This is the upper level of a waiter robot's chassis, indoors, 200 a year; positions are in mm from the robot's centre, x sideways and y rearward. It rests on 16 mm pillars with M8 threads at (±80, −135) and (±95, 132), with two 266 mm steel ribs under it at x = ±79.5, and carries a mast on four M8 screws at (±50, ±50) that bring 62 N m forward and about 300 N down, while wheel springs push up with 90 N each on M6 screws at (±134, −75). It also takes 23 mm grommets for the shell's pegs at (±182, ±50), 28 mm cable grommets at (±120, −116) and (±118, 104), a rail on M4 screws at (±40, 112), boxes on M3 screws at (±128, −36 and 32) and (±136, 48 and 88), and, at (0, −143), three leads that lift away with the shell, all within a 440 by 410 mm oval.

Everything meets this piece square to one plane, so it is a flat laser-cut plate, 404 by 330 by 3 mm, with 120 mm corners that stay inside the oval.

The mast's moment pulls each rear screw with 62 / (2 × 0.1) = 310 N, and the nearest rib is 28 mm away. A strip 60 mm wide then sees 310 × 28 / 90 = 96 MPa, which S355 takes with a wide margin. The ribs carry the moment on to the pillars.

Three millimetres hold only 2.4 turns of an M8 thread, so the mast's holes are 10.5 mm, for the spigots of weld nuts. The rail's are 5.4 mm, for pressed-in M4 nuts. The light boxes' M3 threads are tapped straight into the plate.

A notch 116 mm wide and 72 mm deep, open at the front edge, lets the three leads leave with the shell.

The part in build123d (millimetres):

```python
"""Top deck."""

from build123d import *

BODY_WALL = 3.5
BASE_TOP = 290
BASE_SCREWS = [(x, y) for x in (-182, 182) for y in (-50, 50)]  # screws that hold the shell's pegs
SHELL_FLOAT = 10
CLEAR = {3: 3.4, 4: 4.5, 5: 5.5, 6: 6.6, 8: 9}  # ISO 273 clearance holes
THIN = 3
PLATE_T = 4
PLATE_Z = 24
FLOOR_Z, TOP_Z = PLATE_Z + PLATE_T, BASE_TOP - BODY_WALL - SHELL_FLOAT - THIN
DECK_Z = TOP_Z + THIN
PILLARS = [(80, -135), (-80, -135), (95, 132), (-95, 132)]
TOP_DECK = (404, 330)
TOP_DECK_R = 120
READER_Y = -20
CLINCH_M4 = (5.4, 7.9, 2)
WELD_NUT = (10.5, 14, 6.5)
GROMMET = (22, 28)
PEG_GROMMET = (17, 23)
TOP_GROMMETS = [(120, -116), (-120, -116), (118, 104), (-118, 104)]
DECK_NOTCH = (116, 72)
AXLE_Y = -75
SWING_X = 134
FOOT_SCREWS = 100
DRIVER_PANEL_T = 2
UNITS = {"Motor driver": ((61, 96, 28), 108, [(-42, 0, DRIVER_PANEL_T), (42, 0, DRIVER_PANEL_T)]),  # on the driver panel
         "Converter": ((54, 56, 22), 68, [(128, -2, DECK_Z), (-128, -2, DECK_Z)]),
         "Module": ((40, 28, 16), 40, [(136, 68, DECK_Z), (-136, 68, DECK_Z)]),
         "Marker reader": ((80, 40, 16), 52, [(0, READER_Y, FLOOR_Z + THIN)])}
DIN_Y = 112
DIN_SCREWS = 80


def corners(w, h):
    return [(x * w / 2, y * h / 2) for x in (-1, 1) for y in (-1, 1)]


def holes(spots, d):
    """Round holes at spots, to cut from a sketch."""
    return [Face(Wire.make_circle(d / 2, Plane((x, y, 0)))) for x, y, *_ in spots]


def both_sides(x, y):
    return [(x, y), (-x, y)]


def unit_screws(kind):
    _, pitch, spots = UNITS[kind]
    return [(x, y + k * pitch / 2, z) for x, y, z in spots for k in (-1, 1)]


SPRINGS = both_sides(SWING_X, AXLE_Y)
RAIL_BOLTS = both_sides(DIN_SCREWS / 2, DIN_Y)

with BuildPart() as deck:
    with BuildSketch():
        RectangleRounded(*TOP_DECK, TOP_DECK_R)
        with Locations((0, -TOP_DECK[1] / 2)):
            RectangleRounded(DECK_NOTCH[0], 2 * DECK_NOTCH[1], 25, mode=Mode.SUBTRACT)
        add(holes(PILLARS, CLEAR[8]) + holes(TOP_GROMMETS, GROMMET[1]) + holes(BASE_SCREWS, PEG_GROMMET[1]), mode=Mode.SUBTRACT)
        add(holes(SPRINGS, CLEAR[6]) + holes(RAIL_BOLTS, CLINCH_M4[0]) + holes(corners(FOOT_SCREWS, FOOT_SCREWS), WELD_NUT[0]), mode=Mode.SUBTRACT)
        add(holes(unit_screws("Converter") + unit_screws("Module"), 3), mode=Mode.SUBTRACT)  # M3
    extrude(amount=THIN)

result = deck.part
```
